A lamp's clear lens is held on its plastic back by only four screws, up to 98 mm apart. The seal between them must keep out splashes (IP44) without bowing either piece open. Heights are from the floor of the back's channel.

- Channel: 2.2 mm wide, centred 2.2 mm inside an outline 83.5 mm wide at x = 0 and 66.5 mm at x = 119, with a 4.5 mm point beyond.
- Lens: a tongue 1.2 mm wide comes down to 1.8 mm.
- Screws: 2.2 mm, at (13, ±33.2) and (110.5, ±24.5), inside the channel. They pass through the back and could leak.
- Round each screw the back has a seat at 0.4 mm, 5.6 mm across, joined to the channel by a slot 2.1 mm wide. A lens boss 5.6 mm across comes down to 1.4 mm.
- Sun and frost, years under squeeze.
- Two per light: 200,000 a year.

The long spans between screws call for a seal that deforms under little force. A solid cord would push lens and back apart, so I use a soft section: a loop 2 mm wide and 1.4 mm high, hollow underneath, with a tapered bead on top. The hollow is 1 mm wide and 0.8 mm high. Under the tongue the bead sinks into it as the roof bends.

Free height is 2.4 mm. The tongue leaves 1.8 mm, a squeeze of 25%.

An eye on a short web surrounds each screw, so loop and screw seals go in as one piece. The eyes are 1.3 mm thick in a 1 mm space, and their 2.6 mm bores clear the threads.

The material is silicone of 30 Shore A, for its softness and resistance to weather. It is compression-moulded. The hollow opens downward, so the core draws straight out, and the flash line runs half way up the loop, off the sealing faces.

CAD program (FreeCAD, mm):

```python
"""Lens gasket. 30 Shore A. The lens's tongue presses a bead on a hollow loop, which gives so easily that lens and back stay shut between their screws.
The lens's bosses squeeze the eyes, whose bores clear the screws' threads."""

import FreeCAD as App
import Part
from FreeCAD import Vector
from math import copysign, degrees, radians, tan

HEAD_PLAN = (83.5, 66.5, 119, 4.5)  # inner width, outer width, length, point
BACK_H = 6
CHANNEL = (1.1, 3.3)
CHANNEL_Z = 3.1
GASKET_T = 2.4
GASKET_BODY, GASKET_HOLLOW, BEAD_W, BEAD_TAPER = (2, 1.4), (1, 0.8), 0.8, 14  # the gasket's section: width and height of body and hollow, and its bead
LENS_SCREWS = [(x, side * y) for x, y in ((13, 33.2), (110.5, 24.5)) for side in (1, -1)]
FLANGE_T = 1.5
EYE_R, EYE_T, EYE_SEAT, EYE_WEB = (1.3, 2.4), 1.3, 3.5, 1.5  # the gasket's eyes round the lens screws


def middle(travel):
    return sum(travel) / 2


def head_plan(inset, radius=3.5):
    """The outline of a head, from its wide inner end at x = 0 to its blunt point."""
    inner, outer, length, point = HEAD_PLAN
    corner = max(radius - inset, 0.6)
    points = [(0, inner / 2), (0, -inner / 2), (length, -outer / 2), (length + point, 0), (length, outer / 2)]
    outline = Part.makePolygon([Vector(x, y, 0) for x, y in points + points[:1]])
    return Part.Face(outline).makeOffset2D(-(inset + corner), join=2).makeOffset2D(corner, join=0)


def loop(width, end):
    outside = head_plan(middle(CHANNEL) - width / 2).extrude(Vector(0, 0, end))
    inside = head_plan(middle(CHANNEL) + width / 2).extrude(Vector(0, 0, end))
    return outside.cut(inside)


def bead(width, end, start, taper):
    """The bead's straights and corners, each from its section along the middle of the channel."""
    up = Vector(0, 0, 1)
    foot = width / 2
    crest = foot - (end - start) * tan(radians(taper))
    parts = []
    for edge in head_plan(middle(CHANNEL)).Edges:
        first, last = edge.FirstParameter, edge.LastParameter
        origin = edge.valueAt(first)
        across = edge.tangentAt(first).cross(up)
        corners = [(-foot, start), (foot, start), (crest, end), (-crest, end), (-foot, start)]
        section = Part.Face(Part.makePolygon([origin + across * u + up * z for u, z in corners]))
        if isinstance(edge.Curve, Part.Circle):
            parts.append(section.revolve(edge.Curve.Center, edge.Curve.Axis, degrees(last - first)))
        else:
            parts.append(section.extrude(edge.valueAt(last) - origin))
    return parts


seat = EYE_SEAT - CHANNEL_Z

# A web from the gasket's loop to each eye
web_limit = head_plan(middle(CHANNEL)).extrude(Vector(0, 0, GASKET_T))
webs = [
    Part.makeBox(
        EYE_WEB, 10, BACK_H - FLANGE_T - EYE_SEAT, Vector(x - EYE_WEB / 2, y + copysign(5, y) - 5, seat)
    ).common(web_limit)
    for x, y in LENS_SCREWS
]
eyes = [Part.makeCylinder(EYE_R[1], EYE_T, Vector(x, y, seat)) for x, y in LENS_SCREWS]
bores = [Part.makeCylinder(EYE_R[0], GASKET_T, Vector(x, y, 0)) for x, y in LENS_SCREWS]

result = (
    loop(*GASKET_BODY)
    .multiFuse(bead(BEAD_W, GASKET_T, GASKET_BODY[1], BEAD_TAPER) + webs)
    .cut(loop(*GASKET_HOLLOW))
    .multiFuse(eyes)
    .cut(Part.makeCompound(bores))
    .removeSplitter()
)
Part.show(result)
```
